Heights are from the lower face of this rotating part, which carries the hot barrel of a plasma head at about 2,460 rpm round a fixed tube. Inside sit two steel bearings, 47 mm outside and 9 mm wide, starting at 5.5 and 32.5 mm, the lower one spring-loaded; from below, on a 0.5 mm copper gasket, comes the barrel with a 76 mm flange, a 47 mm spigot that reaches up to 4 mm and six M4 screws on a 65 mm circle. A 6 mm toothed belt of 5 mm pitch and 54 teeth runs at 37 to 43 mm from a 26-tooth pulley 54 mm away, flanged only above the belt, and delivers 0.22 N·m; earthing brushes bear at 0.5 to 7.5 mm on a 76 mm track and at 29 mm on a 60 mm neck, their holders ending 31 mm from the axis, and a sensor of 3 mm range at 53.5 mm, 23.5 mm out, must see it turn, for 150 heads yearly.

Heat rises from the barrel into the bearing seats. Ferritic 430 grows much as bearing steel does, so the upper ring, 0.02 mm tight, stays tight; an austenitic hub would grow away from it. The lower ring has 0.01 mm of freedom, so the spring can push it.

Brush track and bearing bore are turned in one chucking and run true to each other. Thirty-eight teeth suit the belt's length and centre distance and are milled above the neck, with about 4 mm of steel between tooth root and bearing. The pulley's flange lies over the belt, so the hub's lies under it: 63 mm across, turned from the solid, with a 45° underside that clears the brush holders.

Two vanes stand on top with a 32 mm wide gap between them. The sensor sees metal at 2 mm, then a drop to 9 mm, twice a turn. A lip at the top stops the upper bearing.

CAD program (CadQuery, mm):

```python
"""Hub."""

import math
import cadquery as cq

LEAD = 0.5  # lead-in chamfer
PITCH = {2.5: 0.45, 3: 0.5, 4: 0.7, 5: 0.8, 6: 1, 8: 1.25}
FLANGE_D = 76
FLANGE_TOP = 153
SLEEVE_BOLT_R = 32.5
SLEEVE_TAP = 8
GASKET_T = 0.5
SLEEVE_BOLTS = [(SLEEVE_BOLT_R * math.cos(k * math.pi / 3), SLEEVE_BOLT_R * math.sin(k * math.pi / 3)) for k in range(6)]
HUB_Z, TRACK_TOP = FLANGE_TOP + GASKET_T, 168
NECK_D, TEETH_Z, HUB_TOP, LIP_D = 60, 190, 198, 39
HUB_RIM_D, HUB_RIM_T, HUB_RIM_FLARE = 63, 1, 0.3  # the flange under the belt stands over its back, and flares to lead it in
HUB_RIM_Z = TEETH_Z - HUB_RIM_FLARE - HUB_RIM_T
VANE_D, VANE_TOP, VANE_GAP = 54, 205, 32  # two vanes for the rotation sensor, with its free zone of 9 mm between them
BEARING_D = 47
BEARING_W = 9
UPPER_Z = 186
SEAT_FIT, SLIP_FIT = 0.02, 0.01  # the upper outer ring is tight in the hub, the lower one free; ferritic steel grows as they do
BELT_PITCH = 5
BELT_LINE = 0.57
HUB_TEETH = 38
GROOVE_R, GROOVE_DEPTH, GROOVE_FLARE, GROOVE_TIP = 1.6, 2.2, 6, 0.5  # HTD 5M pulley groove
HUB_TIP_R = round(HUB_TEETH * BELT_PITCH / math.tau - BELT_LINE, 2)
HUB_OUT = [(FLANGE_D / 2, HUB_Z), (FLANGE_D / 2, TRACK_TOP - 2), (FLANGE_D / 2 - 2, TRACK_TOP), (NECK_D / 2, TRACK_TOP), (NECK_D / 2, HUB_RIM_Z - (HUB_RIM_D - NECK_D) / 2),
           (HUB_RIM_D / 2, HUB_RIM_Z), (HUB_RIM_D / 2, HUB_RIM_Z + HUB_RIM_T), (NECK_D / 2, TEETH_Z), (HUB_TIP_R, TEETH_Z),
           (HUB_TIP_R, HUB_TOP), (VANE_D / 2, HUB_TOP), (VANE_D / 2, VANE_TOP - LEAD), (VANE_D / 2 - LEAD, VANE_TOP)]
HUB_IN = [(BEARING_D / 2 + LEAD, HUB_Z), ((BEARING_D + SLIP_FIT) / 2, HUB_Z + LEAD), ((BEARING_D + SLIP_FIT) / 2, UPPER_Z - 1), ((BEARING_D - SEAT_FIT) / 2, UPPER_Z),
          ((BEARING_D - SEAT_FIT) / 2, UPPER_Z + BEARING_W), (LIP_D / 2, UPPER_Z + BEARING_W), (LIP_D / 2, VANE_TOP)]


def drilled_depth(size, depth):
    return depth + 2 * PITCH[size]


def tap(body, points, size, depth):
    """Blind threads with their core holes, from the underside up."""
    holes = cq.Workplane("XY").pushPoints(points)
    thread = holes.circle(size / 2).extrude(depth)
    core = cq.Workplane("XY").pushPoints(points).circle((size - PITCH[size]) / 2).extrude(drilled_depth(size, depth))
    return body.cut(thread).cut(core)


def grooves(tip_r, count, z, height):
    """The tooth gaps of an HTD 5M pulley, the first toward +y."""
    flare = math.radians(GROOVE_FLARE)
    across = cq.Vector(math.cos(flare), -math.sin(flare), 0)
    outward = cq.Vector(math.sin(flare), math.cos(flare), 0)
    floor = cq.Vector(0, tip_r - GROOVE_DEPTH + GROOVE_R, 0)
    start = floor + across * (GROOVE_R + GROOVE_TIP)
    center = start + outward * (math.sqrt((tip_r - GROOVE_TIP) ** 2 - start.dot(across) ** 2) - start.dot(outward))

    low = floor + across * GROOVE_R
    low_mid = floor + (across - cq.Vector(0, 1, 0)).normalized() * GROOVE_R
    high = center - across * GROOVE_TIP
    tip = center.normalized() * tip_r
    tip_mid = center + (center.normalized() - across).normalized() * GROOVE_TIP

    gap = (
        cq.Workplane("XY")
        .moveTo(0, tip_r - GROOVE_DEPTH)
        .threePointArc((low_mid.x, low_mid.y), (low.x, low.y))
        .lineTo(high.x, high.y)
        .threePointArc((tip_mid.x, tip_mid.y), (tip.x, tip.y))
        .lineTo(tip.x, tip_r + 1)
        .lineTo(0, tip_r + 1)
        .mirrorY()
        .extrude(height)
        .translate((0, 0, z))
    )
    return cq.Workplane("XY").newObject(
        [gap.val().rotate(cq.Vector(0, 0, 0), cq.Vector(0, 0, 1), k * 360 / count) for k in range(count)]
    )


hub = (
    cq.Workplane("XZ")
    .polyline([(r, z - HUB_Z) for r, z in HUB_OUT + HUB_IN[::-1]])
    .close()
    .revolve(360, (0, 0, 0), (0, 1, 0))
)
hub = hub.cut(grooves(HUB_TIP_R, HUB_TEETH, TEETH_Z - HUB_Z, HUB_TOP - TEETH_Z))
hub = hub.cut(
    cq.Workplane("XY", origin=(0, 0, HUB_TOP - HUB_Z))
    .box(VANE_GAP, NECK_D, VANE_TOP - HUB_TOP, centered=(True, True, False))
)
hub = tap(hub, SLEEVE_BOLTS, 4, SLEEVE_TAP)

result = hub
```
